Between knuckle and fingertip, an artificial finger needs a first segment that also guides two cords. Taking the knuckle axis as datum, it turns on a 4 mm rod in a 7.2 mm slot between lugs of 8 mm radius; 33 mm ahead, an M3 screw carries the fingertip, whose fork is also 7.2 mm wide. Both joints turn 85 degrees. The palm's open stop is an upright face above the axis, 8.2 to 12.5 mm high, met with the finger bent 5 degrees; the fingertip's own stop corners, met with it bent 5 degrees too, then reach 7.75 mm behind the screw, 8.7 mm up. A 0.7 mm wire closes both joints in 16.5 mm of travel, pulls up to 130 N and must not bend tighter than 9 mm radius, while a 2.5 mm elastic cord runs 5 mm above the axes. The pad, 73 mm out, bears 7 N. Four hundred a year, used in rain and at up to 70 °C.

The cords shape the inside and the joints shape the ends. Each end is a 6.4 mm tongue, which leaves 0.4 mm of play on either side. Under 130 N the rod presses on 5.6 mm of plastic at 130 ÷ (4 × 5.6) = 5.8 MPa, low enough for drilled ABS to run on steel.

The wire passes under a 9 mm radius face at each pivot and over saddles of the same radius between them. At 130 N that is 21 MPa, about half of ABS's yield at room temperature, but over four fifths of the roughly 25 MPa that is left at 70 °C. The faces hold with little to spare there, and a hard pull kept up in that heat may groove them. The elastic cord runs in a 3.2 mm groove over the hubs.

A heel 11.8 mm high meets the palm's stop. With 7 N on the pad it takes about 51 N on 23 mm². Shoulders 7.8 mm behind the front pivot stop the fingertip.

The segment is filament printed on its flat underside, layers along its length, and both pivots are drilled. Shallow ridges across the belly add grip.

The part in CadQuery (millimetres):

```python
"""Finger phalanx."""

import math
import cadquery as cq

DIGIT_REST = 5
TONGUE_W = 6.4
EYE_R, LUG_R = 7.5, 8
STOP_GAP = 0.05
ROD_HOLE, SCREW_HOLE, LEAD_IN = 4.2, 3.2, 0.4
ELASTIC_BORE = 3
ELASTIC_Z = 5
GROOVE_W = 3.2
GUIDE_R = 9  # least radius of a face on which a tendon runs: D/d = 26
HUB_R, NOSE_R, TENDON_WAY = 3.3, 2, 1.8
FINGER_GUIDES = dict(pulley=(2.1, 4), saddles=[(18, -9.3), (20, -9.3)], front=(34.6, 4.3), noses=[(-3.4, -1.2), (36.2, -0.7)])
PHALANX_L, PHALANX_BOTTOM, SHOULDER = 33, -8.5, 7.8
HEEL_L, HEEL_TOP = 6.5, 11.8
RIDGE_X, RIDGE_PITCH, RIDGES, RIDGE_GAP, RIDGE_DEPTH, RIDGE_TOP = 18.5, 2, 6, 0.8, 0.6, -2
PHALANX_ROWS = [(3, 4, 9), (8, 6.2, 9.3), (13, 8, 9.5), (18, 9, 9.5), (23, 8.2, 9), (28, 5.8, 8)]
TIP_TOP = 8


def arch(x, half, base, top, fullness):
    """Half a superellipse across X, from one rim over the top to the other."""
    turns = [k * math.pi / 400 for k in range(1, 400)]
    fine = [cq.Vector(x, math.copysign(half * abs(math.cos(t)) ** (2 / fullness), math.cos(t)), base + (top - base) * math.sin(t) ** (2 / fullness)) for t in turns]
    fine = [cq.Vector(x, half, base), *fine, cq.Vector(x, -half, base)]
    run = [0]
    for a, b in zip(fine, fine[1:]):
        run.append(run[-1] + (b - a).Length)
    spots = [(sum(r <= s for r in run) - 1, s) for s in (run[-1] * k / 12 for k in range(1, 12))]
    points = [fine[0], *(fine[i] + (fine[i + 1] - fine[i]) * ((s - run[i]) / (run[i + 1] - run[i])) for i, s in spots), fine[-1]]
    rise = math.copysign(run[-1] / 12, top - base)
    return cq.Edge.makeSpline(points, tangents=[cq.Vector(0, 0, rise), cq.Vector(0, 0, -rise)], parameters=list(range(13)), scale=False)


def taut(*guides):
    """The closed line that a cord takes past round guides (x, z, radius): over those of positive radius and under the others. Its ends have radius 0."""
    path = cq.Workplane("XZ").moveTo(*guides[0][:2])
    for (x0, y0, r0), (x1, y1, r1) in zip(guides, guides[1:]):
        heading = math.atan2(y1 - y0, x1 - x0) + math.asin((r1 - r0) / math.hypot(x1 - x0, y1 - y0))
        dx, dy = -math.sin(heading), math.cos(heading)
        if r0:
            path = path.tangentArcPoint((x0 + dx * r0, y0 + dy * r0), relative=False)
        path = path.lineTo(x1 + dx * r1, y1 + dy * r1)
    return path.close()


def pivot_bore(d, y0, y1):
    """A hole along Y with a lead-in at both mouths."""
    r, mouth = d / 2, d / 2 + LEAD_IN
    return (
        cq.Workplane("XY")
        .polyline([(0, y0), (mouth, y0), (r, y0 + LEAD_IN), (r, y1 - LEAD_IN), (mouth, y1), (0, y1)])
        .close()
        .revolve(360, (0, 0), (0, 1))
    )


def belly(rows, depth=0):
    """The lofted body with a flat underside, all of it sunk by depth."""
    sections = [
        cq.Wire.assembleEdges([arch(x, half - depth, 0, top - depth, 3.6), arch(x, half - depth, 0, PHALANX_BOTTOM - 1.5 + depth, 4.5)])
        for x, half, top in rows
    ]
    above = cq.Workplane("XY", origin=(0, 0, PHALANX_BOTTOM + depth)).box(PHALANX_L, 30, 30, centered=(False, True, False))
    return cq.Workplane(obj=cq.Solid.makeLoft(sections)).intersect(above)


def cord_grooves(guides):
    """The room for the cords in a first segment: the elastic's over its core, and the tendon's between core and saddles"""
    over, (rear, front) = ELASTIC_Z + ELASTIC_BORE / 2, guides["saddles"]
    hubs = sorted([(0, 0, HUB_R), (PHALANX_L, 0, HUB_R), *((*nose, NOSE_R) for nose in guides["noses"])])
    back = taut((0, -2 * GUIDE_R, 0), *hubs, (PHALANX_L, -2 * GUIDE_R, 0))
    roof = taut(
        (-12, TIP_TOP, 0),
        (*guides["pulley"], -GUIDE_R),
        *((*centre, GUIDE_R + TENDON_WAY) for centre in guides["saddles"]),
        (*guides["front"], -GUIDE_R),
        (PHALANX_L + 12, TIP_TOP, 0),
    )
    core = back.extrude(GROOVE_W, both=True).intersect(roof.extrude(GROOVE_W, both=True))
    saddle = (
        cq.Workplane("XZ")
        .center((rear[0] + front[0]) / 2, rear[1])
        .slot2D(front[0] - rear[0] + 2 * GUIDE_R, 2 * GUIDE_R)
        .extrude(GROOVE_W, both=True)
    )
    return (
        cq.Workplane("XZ")
        .polyline([(0, TIP_TOP), (-10, TIP_TOP), (-10, -10), (PHALANX_L + 10, -10), (PHALANX_L + 10, 10), (PHALANX_L + 4, 10),
                   (PHALANX_L + 4, over), (0, over)])
        .close()
        .extrude(GROOVE_W / 2, both=True)
        .cut(core)
        .cut(saddle)
    )


def ridge_gaps(rows):
    """The gaps between the grip ridges, which cross a first segment's underside and run up its flanks."""
    return (
        cq.Workplane("XY", origin=(RIDGE_X, 0, RIDGE_TOP))
        .rarray(RIDGE_PITCH, 1, RIDGES, 1)
        .rect(RIDGE_GAP, 24)
        .extrude(-10)
        .cut(belly(rows, RIDGE_DEPTH))
    )


def on_eye(x, angle):
    """A point on the round end of a tongue."""
    return x + EYE_R * math.cos(math.radians(angle)), EYE_R * math.sin(math.radians(angle))


# room for the palm's lugs
lug_room = LUG_R + 0.6
lugs = (
    cq.Workplane("XZ")
    .moveTo(lug_room, 0)
    .threePointArc((-lug_room * math.sqrt(0.5), lug_room * math.sqrt(0.5)), (0, -lug_room))
    .lineTo(0, -12)
    .lineTo(lug_room, -12)
    .close()
    .extrude(12, both=True)
)

# both tongues, and the heel that meets the palm's stop
tongues = (
    cq.Workplane("XZ")
    .moveTo(2, TIP_TOP)
    .lineTo(*on_eye(0, 80))
    .threePointArc(on_eye(0, 155), on_eye(0, 230))
    .lineTo(-1.5, PHALANX_BOTTOM)
    .lineTo(PHALANX_L + 1.5, PHALANX_BOTTOM)
    .lineTo(*on_eye(PHALANX_L, -50))
    .threePointArc(on_eye(PHALANX_L, -25), on_eye(PHALANX_L, 0))
    .lineTo(PHALANX_L + EYE_R, TIP_TOP)
    .close()
    .extrude(TONGUE_W / 2, both=True)
    .edges("|Y").edges(">XZ").fillet(3.5)
)
heel_foot, heel_top = [(STOP_GAP - z * math.tan(math.radians(DIGIT_REST)), z) for z in (0, HEEL_TOP)]
heel = (
    cq.Workplane("XZ")
    .polyline([heel_foot, (HEEL_L + 3, 0), (HEEL_L - 1, HEEL_TOP), heel_top])
    .close()
    .extrude(TONGUE_W / 2, both=True)
    .edges("|Y").edges(">XZ").fillet(3.5)
)

segment = (
    belly(PHALANX_ROWS)
    .intersect(cq.Workplane("XY").box(PHALANX_L - SHOULDER, 30, 40, centered=(False, True, True)))
    .cut(lugs)
    .union(tongues.union(heel))
    .cut(cord_grooves(FINGER_GUIDES))
    .cut(ridge_gaps(PHALANX_ROWS))
)
for x, d in ((0, ROD_HOLE), (PHALANX_L, SCREW_HOLE)):
    segment = segment.cut(pivot_bore(d, -TONGUE_W / 2, TONGUE_W / 2).translate((x, 0, 0)))

result = segment
```
